Sprung arm that carries one drive wheel of a 120 kg indoor robot; 400 a year. Datum: the wheel's axis at rest.
- Pivot: 180 mm ahead, 21 mm below. A steel sleeve is pressed in, with a seat 18 mm in diameter and 18 mm long. A fork's cheek, 45 mm long, passes 1.2 mm beyond the sleeve's end.
- Wheel: fixed shaft of 17 mm, whose last 22 mm have level flats, 14 mm across. A cap clamps it from below with two M8 screws, 36 mm apart. The wheel must drop out downward.
- Spring: its 38 mm seat lies 48 mm ahead and 30 mm up, held by an M10 screw from below.
- Stops: a rubber buffer 52 mm behind, its face 92 mm up; a pad of 13 mm diameter 60 mm behind, its top 32 mm up.
- Travel: 6.5 degrees up, 4.2 down.
- Loads at the tyre, 45 mm outboard: 405 N upward at full travel, up to 240 N sideways; 13 N m of motor torque.

All interfaces lie in one upright plane, so the arm can be a single profile, laser cut from 20 mm mild steel. That thickness fits the shaft's 22 mm of flats.

The wheel has to leave downward, so the arm passes over the axle and seats the shaft in an open groove, 17.1 mm wide, with its screws' threads 19 mm deep on either side. Ahead of it the profile drops to a neck 22 mm high that meets the low pivot. Behind, a tail rises between the two stops, so one finger serves both ends of the travel.

At full travel, 405 N x 48 mm makes 19 N m at the spring's 11 mm hole, where 9 mm of width is left: 27 MPa of bending. Side load, motor torque and the tyre's offset add to this, but mild steel this thick yields only at 225 MPa.

Only what needs accuracy is milled: saddle, groove, the bore for the sleeve, and the cheeks, thinned to 18 mm to suit the sleeve and clear the fork.

The part in build123d (millimetres):

```python
"""Arm. The origin lies on the floor, 70 mm below the wheel's axis at rest; -x is ahead, z is up."""

from build123d import *

SIDES = (-1, 1)
LEAD_IN = 0.5
CLEAR = {3: 3.4, 4: 4.5, 5: 5.5, 6: 6.6, 8: 9, 10: 11}  # clearance holes
WHEEL_D = 140
AXLE_Z = WHEEL_D / 2
HUB_FLATS = 14
PIVOT_X = -180
PIVOT_Z = 49
ARM_T, ARM_EYE, ARM_NECK, ARM_TOP, ARM_SEAT_Z, ARM_SEAT_X, ARM_RISE_X = 20, 13, 11, 100, 78, -70, -100
CHEEK_T, CHEEK_L = 18, 30  # milled, where the arm lies in its fork
BOSS_SEAT = 18
TAIL_X, TAIL_END, TAIL_LOW, TAIL_TOP = 36, 72, 120, 134
SADDLE_HALF = 30
SADDLE_SCREW = 18
SADDLE_GAP = 1
GROOVE_W = 17.1
SPRING_X = -48
SEAT_THREAD = 10
LOW = (Align.CENTER, Align.CENTER, Align.MIN)
SADDLE_Z = AXLE_Z + SADDLE_GAP / 2
ARM_THREAD, ARM_CORE = 19, 24


def arm_outline(stock=0.0):
    """The arm from the side; stock: what is left under the saddle to be milled."""
    low, high, saddle = PIVOT_Z - ARM_NECK, PIVOT_Z + ARM_NECK, SADDLE_Z - stock
    with BuildSketch(mode=Mode.PRIVATE) as outline:
        Polygon((PIVOT_X, high), (PIVOT_X, low), (ARM_RISE_X + 12, low), (ARM_SEAT_X + 10, ARM_SEAT_Z), (-SADDLE_HALF, ARM_SEAT_Z), (-SADDLE_HALF, saddle), (SADDLE_HALF, saddle),
                (SADDLE_HALF, ARM_SEAT_Z), (TAIL_X, TAIL_LOW), (TAIL_END, TAIL_LOW), (TAIL_END, TAIL_TOP), (TAIL_X - 14, TAIL_TOP), (0, ARM_TOP), (ARM_SEAT_X, ARM_TOP), (ARM_RISE_X, high), align=None)
        fillet(outline.vertices().filter_by(lambda v: v.X > PIVOT_X and abs(v.Y - saddle) > 1), 4)
        with Locations((PIVOT_X, PIVOT_Z)):
            Circle(ARM_EYE)
    return outline.sketch


def slot_lips(builder, across, width, z):
    """The two edges at the mouth of a slot."""
    return builder.edges().filter_by_position(Axis.Z, z - 0.01, z + 0.01).filter_by_position(across, -width / 2 - 0.01, width / 2 + 0.01)


with BuildPart() as arm:
    with BuildSketch(Plane.XZ):
        add(arm_outline())
        with Locations((PIVOT_X, PIVOT_Z)):
            Circle(BOSS_SEAT / 2, mode=Mode.SUBTRACT)  # H7, for the sleeve
        with Locations((0, AXLE_Z)):
            Rectangle(GROOVE_W, HUB_FLATS, mode=Mode.SUBTRACT)  # takes the hub shaft's flat
    extrude(amount=ARM_T / 2, both=True)
    with Locations(*[(PIVOT_X, s * (CHEEK_T + ARM_T) / 2, PIVOT_Z) for s in SIDES]):
        Box(2 * CHEEK_L, ARM_T, 4 * ARM_EYE, mode=Mode.SUBTRACT)
    chamfer(arm.edges().filter_by(GeomType.CIRCLE).filter_by(lambda e: abs(e.radius - BOSS_SEAT / 2) < 0.01), LEAD_IN)
    chamfer(slot_lips(arm, Axis.X, GROOVE_W, SADDLE_Z), LEAD_IN)
    with Locations(*[(s * SADDLE_SCREW, 0, SADDLE_Z) for s in SIDES]):
        Cylinder(8 / 2, ARM_THREAD, align=LOW, mode=Mode.SUBTRACT)
        Cylinder(6.8 / 2, ARM_CORE, align=LOW, mode=Mode.SUBTRACT)
    with Locations((SPRING_X, 0, ARM_TOP)):
        Hole(CLEAR[SEAT_THREAD] / 2)

result = arm.part
```
